Halfway along each wing of a survey drone, a thick carbon spar hands over to a thinner one. This piece joins the two on one axis.

- Main spar: outside 22 mm, bore 20 mm. Measure everything inward from its outer end.
- Outer spar: outside 12 mm; it enters 51 mm.
- A removable joiner tube slides in the same bore from the other side and reaches to 57 mm from the end. It must stay free.
- Load at the main spar's end: 19 N m of bending, in a 2 g pull-up at 12 kg.
- The piece is pushed in from the main spar's outer end and stays for life.
- It must be light, and must not corrode against carbon.
- 2,000 a year.

Phenolic laminate is light, takes epoxy well and does not corrode against carbon, as aluminium can. A plain round sleeve is turned and drilled from rod in one chucking, so bore and outside share an axis and the two spars line up.

The outside is 19.9 mm and the bore 12.1 mm. Each joint has 0.1 mm on the diameter for glue. The wall between is 3.9 mm.

A length of 56 mm uses nearly all the room and stops 1 mm short of the joiner. Over the outer spar's 51 mm, bending presses the bore at 6 x 19,000 / (12 x 51²) = 3.7 MPa at most, which is low for this material. A shorter overlap would raise that with the square of its length.

A 1 mm chamfer on the leading end helps the bush into the spar without scraping off the glue.

CAD program (CadQuery, mm):

```python
"""Spar bush. Bonded between the main spar and the outer spar"""

import cadquery as cq

MAIN_SPAR_D = 22
OUTER_SPAR_D = 12
TUBE_WALL = 1
BUSH_D, BUSH_LENGTH, BUSH_BORE = MAIN_SPAR_D - 2 * TUBE_WALL - 0.1, 56, OUTER_SPAR_D + 0.1

bush = (
    cq.Workplane("XY")
    .circle(BUSH_D / 2)
    .extrude(BUSH_LENGTH)
    .faces(">Z")
    .edges()
    .chamfer(1)
    .faces(">Z")
    .workplane()
    .hole(BUSH_BORE)
)

result = bush
```
